A machine tool's sliding door runs in a steel sill along the front of the enclosure, and the sill's right end is open and sharp where operators walk past. Design the piece that closes it and carries its line 70 to 100 mm round the corner, on 1,200 machines a year. Take the enclosure's front right corner, at the level of the sill's underside, as datum: the sill is a channel of 2 mm sheet reaching 60 mm forward, with a front leg 88 mm high, turned in by 14 mm at its top, and a rear leg 70 mm high, and it is cut off square 17 mm beyond the enclosure's side face. Coolant drips and the odd kick are the only loads.

One folded sheet can shut the channel and fill the 17 mm step beside the enclosure. I use 2 mm DC01, the sill's own thickness, so that the two weld evenly and take the same paint. Laser and press brake need no special tool for it.

The plate lies on the sill's cut end. It runs from the sill's front to 85 mm behind the corner, 145 mm in all. Two flanges, 18.5 mm deep over the plate, turn back toward the enclosure: one down the rear edge and one along the top behind the corner. They stop 0.5 mm short of the side face, so paint and bending errors do not hold the plate off the sill.

The bottom stays open, so nothing collects behind the plate. In front of the corner there is no top flange; there the plate itself runs up to the full 88 mm, level with the sill's top, and covers the end of the top lip.

The two front corners are rounded to 6 mm, the outside radius of the sill's bends, so the plate ends flush with them. Square corners would stand 6 x (1.414 - 1) = 2.5 mm proud of the bends, as sharp points where operators walk past.

The part in build123d (millimetres):

```python
"""Sill end. The enclosure's front right corner, at the level of the sill's underside, lies at (1700, 0, 600); x points right, y to the rear and z up."""

from math import radians, sin, tan
from build123d import *

SHEET, FLANGE = 2, 25  # panels; the inside bend radius equals the thickness unless stated
WIDE_BEND = 4  # inside radius of the sill's bends
RIGHT = 1700
SILL_FRONT = -60
SILL_Z = (600, 688)
X, Y, Z = Vector(1, 0, 0), Vector(0, 1, 0), Vector(0, 0, 1)
AXES = {"x": X, "y": Y, "z": Z}
ADD = Mode.ADD


def plane(axis, at):
    """Square to an axis; its two coordinates are the other axes in their order."""
    return {"x": Plane.YZ.offset(at), "y": Plane.XZ.offset(-at), "z": Plane.XY.offset(at)}[axis]


def rectangle(us, vs):
    return [(us[0], vs[0]), (us[1], vs[0]), (us[1], vs[1]), (us[0], vs[1])]


def outline(on, corners, r=0):
    """A closed sketch through corners (u, v) or (u, v, radius)."""
    spots, runs = [Vector(*c[:2]) for c in corners], []
    for k, here in enumerate(spots):
        radius = corners[k][2] if len(corners[k]) > 2 else r
        back, ahead = (spots[k - 1] - here).normalized(), (spots[(k + 1) % len(spots)] - here).normalized()
        half = radians(back.get_angle(ahead)) / 2
        runs.append([here + back * radius / tan(half), here + (back + ahead).normalized() * (radius / sin(half) - radius), here + ahead * radius / tan(half)] if radius else [here])
    with BuildSketch(on) as sketch:
        with BuildLine():
            for k, run in enumerate(runs):
                if (run[0] - runs[k - 1][-1]).length > 1e-6:
                    Line(runs[k - 1][-1], run[0])
                if len(run) == 3:
                    ThreePointArc(*run)
        make_face()
    return sketch.sketch


def block(xs, ys, zs, mode=ADD):
    with Locations((sum(xs) / 2, sum(ys) / 2, sum(zs) / 2)):
        Box(abs(xs[1] - xs[0]), abs(ys[1] - ys[0]), abs(zs[1] - zs[0]), mode=mode)


def beside(path, by):
    """The open path moved to its left."""
    spots = [Vector(*p[:2]) for p in path]
    lefts = [Z.cross(b - a).normalized() for a, b in zip(spots, spots[1:])]
    return [tuple(p + (a + b) * (by / (1 + a.dot(b))))[:2] for p, a, b in zip(spots, lefts[:1] + lefts, lefts + lefts[-1:])]


def turns(path):
    """1 where the path turns left, -1 where it turns right, 0 at its ends."""
    spots = [Vector(*p[:2]) for p in path]
    return [0, *(1 if (b - a).cross(c - b).Z > 0 else -1 for a, b, c in zip(spots, spots[1:], spots[2:])), 0]


def bent(path, t, r=None):
    """The section of a sheet that lies left of the path."""
    radius = {1: (r or t) + t, -1: r or t, 0: 0}
    return [(*p, radius[k]) for p, k in zip(path, turns(path))] + [(*p, radius[-k]) for p, k in zip(beside(path, t), turns(path))][::-1]


class Fold:
    """A flange on one edge of a panel; start and end are what it stops short by."""

    def __init__(self, length=FLANGE, lip=0, start=1, end=1):
        self.length, self.lip, self.start, self.end = length, lip, start, end


def panel(axis, at, inward, corners, folds, t=SHEET, r=None):
    """A sheet with its outer face at `at`, and a Fold on each edge named. Sizes are outside ones; a negative length or lip folds outward."""
    on, normal, spots = plane(axis, at), AXES[axis] * inward, [Vector(*c) for c in corners]
    count, bend = len(spots), (r or t) + t
    outs = [(spots[(k + 1) % count] - spots[k]).cross(Z).normalized() for k in range(count)]
    flat = []
    for k, here in enumerate(spots):
        a, b = outs[k - 1], outs[k]
        back_a, back_b = bend * ((k - 1) % count in folds), bend * (k in folds)
        flat.append(here - (b.cross(Z) * back_a - a.cross(Z) * back_b) / a.cross(b).Z)
    extrude(outline(on, [tuple(p)[:2] for p in flat]), t, dir=normal)
    for k, fold in folds.items():
        first, last = on.from_local_coords(flat[k]), on.from_local_coords(flat[(k + 1) % count])
        along, out = (last - first).normalized(), on.from_local_coords(outs[k]) - on.origin
        edge, top = bend if fold.length > 0 else bend - t, fold.length - t * (fold.lip < 0)
        path = [(-1, 0), (edge, 0), (edge, top)] + [(edge - fold.lip, top)] * bool(fold.lip)
        across = Plane(first + along * fold.start, x_dir=out, z_dir=out.cross(normal))
        extrude(outline(across, bent(path, t, r)), (last - first).length - fold.start - fold.end, dir=along)


with BuildPart() as part:
    panel("x", RIGHT + 19, -1, rectangle((SILL_FRONT, 85), SILL_Z), {1: Fold(18.5), 2: Fold(18.5, end=61)})
    block((RIGHT + 17, RIGHT + 19), (SILL_FRONT, -1), (SILL_Z[1] - 6, SILL_Z[1]))
    fillet(part.edges().filter_by(Axis.X).group_by(Axis.Y)[0], WIDE_BEND + SHEET)  # the front corners follow the sill's bends

result = part.part
```
